- A measuring scanner has a light cage of reflective targets round it. This part is one of three that tie the cage to the scanner's frame.
- Datum: the scanner's centre; distances run outward along the part's axis.
- Frame: aluminium, with a round socket of 12.8 mm, floor at 85 mm, mouth at 97 mm.
- Cage node: aluminium, with a pocket that opens toward the frame at 101 mm, 13.2 mm across there and 12.8 mm at its floor at 107 mm.
- Worst case: it alone carries the cage, under 1 kg, as the arm holds it sideways.
- The cage must not shift after calibration, and is never taken off.
- Total mass counts against the robot's payload.
- One per scanner: 2,000 a year.

Only 4 mm of this part shows between frame and node; the rest sits in its sockets. A plain piece of 12.7 mm aluminium tube is enough, 21.5 ± 0.2 mm long. The two floors are 22 mm apart, and a tube of that full length, sawn 0.2 mm too long, would hold the node off its place in the jig. Pushed to the frame's floor, this one ends about 0.5 mm short of the node's. The bond fills 0.05 mm all round over 12 mm in the frame, and 0.07 to 0.25 mm over 5.5 mm in the node.

With 10 N at the cage's centre, 0.1 m away, the free part bends under 1 N m. A wall of 0.9 mm has a section modulus of 92 mm³, so stress is 11 MPa. A solid pin would be nearly four times as heavy for no use.

There are no holes, screws or steps. Adhesive leaves no play that could move the targets after calibration, and a jig sets the node while it cures. The tube is tumbled to take off the saw's burrs, then painted where it shows.

The part in OpenSCAD (millimetres):

```openscad
// Short stay. z = 0 is its end on the floor of the frame's socket, 85 mm from the scanner's centre; +z points outward.

$fn = 96;

CAGE_R = 122;  // from the scanner's centre to the cage's corners: eleven of an icosahedron's twelve
CAGE_STEP = atan(2);  // from corner to corner
STRUT_D = 12.7;
STRUT_WALL = 0.9;
HUB_UNDER = 21;
HUB_POCKET = 6;
STAY_DEEP = 12;
END_PLAY = 0.5;  // short of the node's floor, as the saw cuts to 0.2 either way
STAYS = [[0, 65], [180 + CAGE_STEP, 65], [CAGE_STEP, 97]];  // the three parts that tie the cage, this one last: angle from the scanner's line of view, and where the frame's socket opens
eps = 0.01;

function stay_length(k) = CAGE_R - HUB_UNDER + HUB_POCKET - STAYS[k][1] + STAY_DEEP;

module ring(bore, outside, low, high) {
    difference() {
        translate([0, 0, low])
            cylinder(d = outside, h = high - low);
        translate([0, 0, low - eps])
            cylinder(d = bore, h = high - low + 2 * eps);
    }
}

long = stay_length(2) - END_PLAY;

ring(STRUT_D - 2 * STRUT_WALL, STRUT_D, 0, long);
```
